Between the lower and upper covers of a robot's body sits a ring that also holds electronics. Datum: the lower cover's top edge at the body's middle; x to the right, seen from the front; y backward.

- Lower cover: outside 188 × 130 mm, inside 183.6 × 125.6. Upper cover starts 22 mm up, inside 185.6 × 127.6. M4 screws join all three at (±78, ±37); the covers' lugs there are 12 mm wide.
- Column: 20 mm square, centred at y −40. The ring is lowered over it blind.
- Circuit board 130 × 96 mm, upright, facing back at y 5, its middle 110 mm up; M3 holes at ±33 and ±42 mm.
- Battery socket: body 19 × 11.5 mm, screws 25 mm apart, facing back at x 45, y 10, 34 mm down.
- Plugs are pushed by hand with 50 N.
- Motor, sensor and battery leads, and air, pass upward. Three leads need clips.
- Two a year.

One sintered PA12 piece can be ring, bracket and cable deck at once, which saves aligning three parts. Spigots 6 mm long enter both covers with 0.5 mm of play, and notches fit round the covers' lugs, so the parts cannot be turned against each other.

A 3 mm deck spans the ring. From it rise two ribbed stiles with bosses for the circuit board. Alone they would bend forward when the upper plugs are pushed in, so a rail joins them 162 mm up, with a second square collar on the column. Both collars have a 20.5 mm bore and a funnel below, which finds the column during lowering.

The battery socket sits in a lug 8.5 mm thick that hangs under the deck between two 3 mm ribs, so that the plug's push goes into the deck. Three openings pass leads and air, and bosses take the clips.

CAD program (CadQuery, mm):

```python
"""Belt, the ring between the covers. Heights are from the floor: the brief's datum lies at z = 240 (BELT_Z)."""

import math
import cadquery as cq

BASE_Z, BASE_T = 60, 15
DECK_Z = BASE_Z + BASE_T
CLIP_REACH = 9
CLIP_BOSS_D = 8
CLIP_BOSS_H = 8.5
BODY_Y = 130
COLUMN_Y = 90
COLUMN_OFFSET = COLUMN_Y - BODY_Y
SOCKET_AT, SOCKET_Y, SOCKET_LUG = (-45, 206), 10, (36, 18, 8.5)  # the battery's socket, its place across and up as seen from the back
XT60_BODY = (19, 11.5, 18)
XT60_HOLES = [(-12.5, 0), (12.5, 0)]
WALL, SHELL_PLAY, FULLNESS = 2.2, 0.5, 3.1
LEAD_IN, LEAD_IN_L = 0.8, 2.5  # of the spigots
BELT_Z = 240
CHEST_Z = 262
SHOULDER_Z = 625
HIP_ROWS = [(DECK_Z, 122, 99), (108, 121, 98), (141, 117, 93), (174, 111, 86), (207, 103, 76), (BELT_Z, 94, 65)]
CHEST_ROWS = [(CHEST_Z, 95, 66), (322, 98, 68), (383, 105, 72), (443, 114, 77), (504, 123, 82), (564, 128, 85), (SHOULDER_Z, 130, 86)]
BELT_POSTS = [(x, y) for x in (-78, 78) for y in (-37, 37)]
LUG_W = 12
SPIGOT_H = 6
RIB_T = 3
COLLAR_W = 30.5
COLLAR_BORE = 20.5
COLLAR_FUNNEL = 2
BELT_COLLAR_H = 16
DRIVE_PCB_Y = 5
DRIVE_PCB_Z = 350
STILE_X, STILE_W, STILE_DEPTH, STILE_Y, RAIL_Z = 33, 9, 16, 0, (402, 414)  # the board's stand on the belt
DRIVE_PCB_HOLES = [(x, y) for x in (-STILE_X, STILE_X) for y in (-42, 42)]
DRIVE_PORTS = {"bond": (-57, -40), "battery": (-45, -40), "right": (-18, -40), "left": (18, -40), "ranger": (45, -40), "charge": (-56, 40), "switch": (-43, 40),
               "console": (-24, 40), "stop": (-6, 40), "start": (6, 40), "servo": (24, 40), "serial": (45, 40)}  # the board's plugs, from its middle, as seen from the back
BUTTON_CLIP_Y, BATTERY_CLIP_Y = 30, 20
CLEAR = {2.2: 2.4, 2.5: 2.8, 3: 3.4, 3.5: 4, 4: 4.5, 5: 5.5}  # clearance holes by screw
TAPPING_PILOT = 2.3  # for 2.9 mm screws in plastics
BACK = cq.Plane(origin=(0, 0, 0), xDir=(-1, 0, 0), normal=(0, 1, 0))
BATTERY_CLIP = (-DRIVE_PORTS["battery"][0] - CLIP_REACH, BATTERY_CLIP_Y)
BUTTON_CLIPS = [(DRIVE_PORTS[port][0] + s * CLIP_REACH, sum(RAIL_Z) / 2) for port, s in (("stop", -1), ("start", 1))]


def block(x, y, z):
    """A box between three pairs of coordinates."""
    size = [abs(b - a) for a, b in (x, y, z)]
    return cq.Workplane("XY").box(*size).translate((sum(x) / 2, sum(y) / 2, sum(z) / 2))


def rounds(points, d, z, on="XY"):
    """Bosses or holes of diameter d at points of a plane, between two heights."""
    return cq.Workplane(on).workplane(offset=z[0]).pushPoints(points).circle(d / 2).extrude(z[1] - z[0])


def span(width, middle=0):
    return middle - width / 2, middle + width / 2


def about(centre, points):
    return [(centre[0] + x, centre[1] + y) for x, y in points]


def section(z, a, b):
    """The body's outline at height z, between an ellipse and a rectangle."""
    turns = [2 * math.pi * k / 32 for k in range(32)]
    fulls = [(abs(math.sin(t)) ** FULLNESS + abs(math.cos(t)) ** FULLNESS) ** (-1 / FULLNESS) for t in turns]
    points = [cq.Vector(-a * f * math.sin(t), b * f * math.cos(t), z) for t, f in zip(turns, fulls)]
    return cq.Wire.assembleEdges([cq.Edge.makeSpline(points, periodic=True, parameters=list(range(33)))])


def slab(row, inset, z):
    """An upright plug of a row's outline, between two heights."""
    outline = section(z[0], row[1] - inset, row[2] - inset)
    return cq.Workplane(obj=cq.Solid.extrudeLinear(outline, [], cq.Vector(0, 0, z[1] - z[0])))


def spigot(row, inset, z):
    """Such a plug with a lead-in at both ends."""
    levels = [(z[0], LEAD_IN), (z[0] + LEAD_IN_L, 0), (z[1] - LEAD_IN_L, 0), (z[1], LEAD_IN)]
    sections = [section(height, row[1] - inset - less, row[2] - inset - less) for height, less in levels]
    return cq.Workplane(obj=cq.Solid.makeLoft(sections, True))


def add_collar(body, z):
    """A square sleeve on the column between two heights, with a funnel at its lower end"""
    mouth = COLLAR_BORE + 2 * COLLAR_FUNNEL
    funnel = (
        cq.Workplane("XY", origin=(0, COLUMN_OFFSET, z[0]))
        .rect(mouth, mouth)
        .workplane(offset=2 * COLLAR_FUNNEL)
        .rect(COLLAR_BORE, COLLAR_BORE)
        .loft(ruled=True)
    )
    return (
        body.union(block(span(COLLAR_W), span(COLLAR_W, COLUMN_OFFSET), z))
        .cut(block(span(COLLAR_BORE), span(COLLAR_BORE, COLUMN_OFFSET), z))
        .cut(funnel)
    )


DRIVE_PCB_POSTS = about((0, DRIVE_PCB_Z), DRIVE_PCB_HOLES)


def board_stand():
    """Two stiles on the belt's deck and a rail, which a second collar steadies on the column"""
    (low, high), front, reach = RAIL_Z, STILE_Y - RIB_T, STILE_X + STILE_W / 2
    stand = block((-reach, reach), (front, STILE_Y), RAIL_Z)
    for x in (-STILE_X, STILE_X):
        stand = stand.union(block(span(STILE_W, x), (front, STILE_Y), (CHEST_Z, high)))
        stand = stand.union(block(span(RIB_T, x), (STILE_Y - STILE_DEPTH, front), (CHEST_Z, low + RIB_T)))
    side = [(reach, front), (reach, STILE_Y - STILE_DEPTH), (COLLAR_W / 2, COLUMN_OFFSET)]
    web = cq.Workplane("XY").workplane(offset=low).polyline(side[::-1] + [(-x, y) for x, y in side]).close().extrude(RIB_T)
    stand = add_collar(stand.union(web), RAIL_Z)
    return (
        stand.union(rounds(DRIVE_PCB_POSTS, 8, (STILE_Y, DRIVE_PCB_Y), BACK))
        .cut(rounds(DRIVE_PCB_POSTS, 4, (DRIVE_PCB_Y - 7.5, DRIVE_PCB_Y), BACK))
        .union(rounds(BUTTON_CLIPS, CLIP_BOSS_D, (STILE_Y, BUTTON_CLIP_Y), BACK))
        .cut(rounds(BUTTON_CLIPS, TAPPING_PILOT, (BUTTON_CLIP_Y - CLIP_BOSS_H, BUTTON_CLIP_Y), BACK))
    )


def socket_lug():
    """It hangs under the belt's deck, between two ribs that run on to the belt's back"""
    (u, z), (width, height, thick), deck = SOCKET_AT, SOCKET_LUG, CHEST_Z - RIB_T
    low, toe = z - height / 2, STILE_Y - STILE_DEPTH - 4
    lug = block(span(width, -u), (SOCKET_Y - thick, SOCKET_Y), span(height, z))
    lug = lug.union(block(span(width, -u), (SOCKET_Y - RIB_T, SOCKET_Y), (z, deck)))
    profile = [(SOCKET_Y - thick, low), (SOCKET_Y, low), (SOCKET_Y, BELT_Z), (70, BELT_Z + SPIGOT_H), (70, deck), (toe, deck), (toe, BELT_Z)]
    for s in (-1, 1):
        lug = lug.union(cq.Workplane("YZ").workplane(offset=s * width / 2 - u).polyline(profile).close().extrude(-s * RIB_T))
    return (
        lug.intersect(slab(HIP_ROWS[-1], WALL + 1, (low - 1, CHEST_Z)))
        .cut(block(span(XT60_BODY[0] + SHELL_PLAY, -u), (SOCKET_Y - thick, SOCKET_Y), span(XT60_BODY[1] + SHELL_PLAY, z)))
        .cut(rounds(about(SOCKET_AT, XT60_HOLES), TAPPING_PILOT, (SOCKET_Y - thick, SOCKET_Y), BACK))
    )


row = HIP_ROWS[-1]
fittings = rounds(BELT_POSTS, 10, (BELT_Z, CHEST_Z))
inside = slab(row, WALL, (BELT_Z - 1, CHEST_Z + 1))
for x, y in BELT_POSTS:
    fittings = fittings.union(block((x, math.copysign(140, x)), span(3, y), (BELT_Z, CHEST_Z)).intersect(inside))

belt = (
    slab(row, 0, (BELT_Z, CHEST_Z))
    .union(spigot(row, WALL + SHELL_PLAY, (BELT_Z - SPIGOT_H, BELT_Z + SPIGOT_H)))
    .union(spigot(CHEST_ROWS[0], WALL + SHELL_PLAY, (CHEST_Z - SPIGOT_H, CHEST_Z + SPIGOT_H)))
    .cut(slab(row, 4.5, (BELT_Z - 10, CHEST_Z - RIB_T)))
    .cut(slab(row, 4, (CHEST_Z, CHEST_Z + 10)))
)
for x, y in BELT_POSTS:  # notches: they clock the belt on both shells' lugs
    for z in ((BELT_Z - 10, BELT_Z), (CHEST_Z, CHEST_Z + 10)):
        belt = belt.cut(block((x - math.copysign(LUG_W / 2, x), math.copysign(140, x)), span(LUG_W + 2 * SHELL_PLAY, y), z))

belt = add_collar(belt.union(fittings), (CHEST_Z - RIB_T, CHEST_Z + BELT_COLLAR_H))
belt = (
    belt.cut(rounds(BELT_POSTS, CLEAR[4], (BELT_Z, CHEST_Z)))
    .union(board_stand())
    .union(socket_lug())
    .union(rounds([BATTERY_CLIP], CLIP_BOSS_D, (CHEST_Z, CHEST_Z + CLIP_BOSS_H)))
    .cut(rounds([BATTERY_CLIP], TAPPING_PILOT, (CHEST_Z, CHEST_Z + CLIP_BOSS_H)))
)

# cable ways and an air way
deck_top = cq.Workplane("XY").workplane(offset=CHEST_Z)
cable_ways = deck_top.pushPoints([(-41, -36), (41, -36)]).rect(42, 26).extrude(-RIB_T).edges("|Z").fillet(5)
air_way = deck_top.pushPoints([(0, 16)]).rect(48, 60).extrude(-RIB_T).edges("|Z").fillet(8)
belt = belt.cut(cable_ways).cut(air_way)

result = belt
```
